- Fork on the end of a clamp's piston rod; it pulls and pushes a toggle link and stops the stroke.
- Datum: link pin's axis, along y; rod axis z, x to the front.
- Rod: M5, 9 mm long, shoulder at z = −15.5.
- Link: 4 thick, 4.75 radius round the pin. Pin: 6.07.
- A roller and loose needles run beside each ear, from y = ±4.1 outward; the ears keep them in place.
- A hardened stop face meets it at z = 6, with up to 430 N. The link's 5.7 kN go through pin and rollers, not through this part.
- A 4 mm release pin at x = −1 comes down to the link's edge, z = 4.75.
- Tunnel: x = ±6. Behind the fork, the rollers' guide plate stands in it, with its face at x = −5.75.
- 1,500 a year, greased, for a million cycles.

Needles and rollers rub on the ears, and the ears' tops strike the stop. Yet the ears can only be 1.8 thick: 8 mm over both, less a 4.4 slot for the 4 mm link. Through-hardened ears that thin could crack under the blows. In 16MnCr5 a 0.3 mm case at 58 HRC gives hard skins on a tough core. The M5 thread is masked before carburising, since a case that deep would harden its teeth right through. Hole and cheeks are ground afterwards.

Outline, fork and pin hole are milled in one set-up. The rod's shoulder seats on the foot, so the foot is faced and tapped in one set-up and the hole is ground parallel to it; that keeps the pin square to the rod. The fork is 10.5 deep in the 12 mm tunnel, 0.5 clear of the guide plate behind it. The hole is 6.1, free on the pin.

A saddle 8 wide, cut down to z = 4.5, gives the release pin's tip room and leaves four horns to meet the stop. The M5 thread runs up into the slot, so it can be tapped through. The rod's end stays 0.5 mm below the slot's floor.

CAD program (build123d, mm):

```python
"""Clevis. Origin on its pin. The ears' horns land on the closed stop, and their cheeks guide the needles."""

from build123d import *

LEAD_IN = 0.3
ROD_M = 5
LINK_T = 4
SIDE_PLAY = 0.1
NEEDLE_BORE = 6.1
CLEVIS_W, CLEVIS_DEPTH, CLEVIS_TOP, CLEVIS_L, CLEVIS_SLOT, CLEVIS_THREAD = 8, 10.5, 6, 21.5, 6, 11.5
CLEVIS_GAP = LINK_T + 4 * SIDE_PLAY
SADDLE_Z, SADDLE_W, SADDLE_R = 4.5, 8, 2  # in the ears' tops, to pass the release pin's tip
FORK_ROOT_R = 0.5
CLEVIS_FOOT = CLEVIS_TOP - CLEVIS_L
UP = (Align.CENTER, Align.CENTER, Align.MIN)
DOWN = (Align.CENTER, Align.CENTER, Align.MAX)


def lead_in(at, into, d, size=LEAD_IN):
    """The room of a chamfer at a hole's mouth."""
    return Solid.make_cone(d / 2 + size, d / 2 - size, 2 * size, Plane(at, z_dir=into))


def pin_hole(x, z, d, width):
    """The room of a hole of the linkage along y, chamfered at both mouths."""
    r, c, half = d / 2, LEAD_IN, width / 2
    with BuildPart(mode=Mode.PRIVATE) as hole:
        with BuildSketch() as section:
            Polygon((0, -half), (r + c, -half), (r, c - half), (r, half - c), (r + c, half), (0, half), align=None)
        revolve(section.sketch, Axis.Y)
    return Pos(x, 0, z) * hole.part


def saddle():
    with BuildSketch(mode=Mode.PRIVATE) as sketch:
        with Locations((0, SADDLE_Z + SADDLE_R)):
            SlotOverall(SADDLE_W, 2 * SADDLE_R)
    return sketch.face()


with BuildPart() as piece:
    with Locations((0, 0, CLEVIS_TOP)):
        Box(CLEVIS_DEPTH, CLEVIS_W, CLEVIS_L, align=DOWN)
    with BuildSketch(Plane.YZ):
        with Locations((0, CLEVIS_L / 2 - CLEVIS_SLOT)):
            RectangleRounded(CLEVIS_GAP, CLEVIS_L, FORK_ROOT_R)
    extrude(amount=CLEVIS_DEPTH, both=True, mode=Mode.SUBTRACT)
    extrude(Plane.XZ * saddle(), CLEVIS_W, both=True, mode=Mode.SUBTRACT)
    add(pin_hole(0, 0, NEEDLE_BORE, CLEVIS_W), mode=Mode.SUBTRACT)
    with Locations((0, 0, CLEVIS_FOOT)):
        Cylinder(ROD_M / 2, CLEVIS_THREAD, align=UP, mode=Mode.SUBTRACT)
    add(lead_in((0, 0, CLEVIS_FOOT), (0, 0, 1), ROD_M), mode=Mode.SUBTRACT)

result = piece.part
```
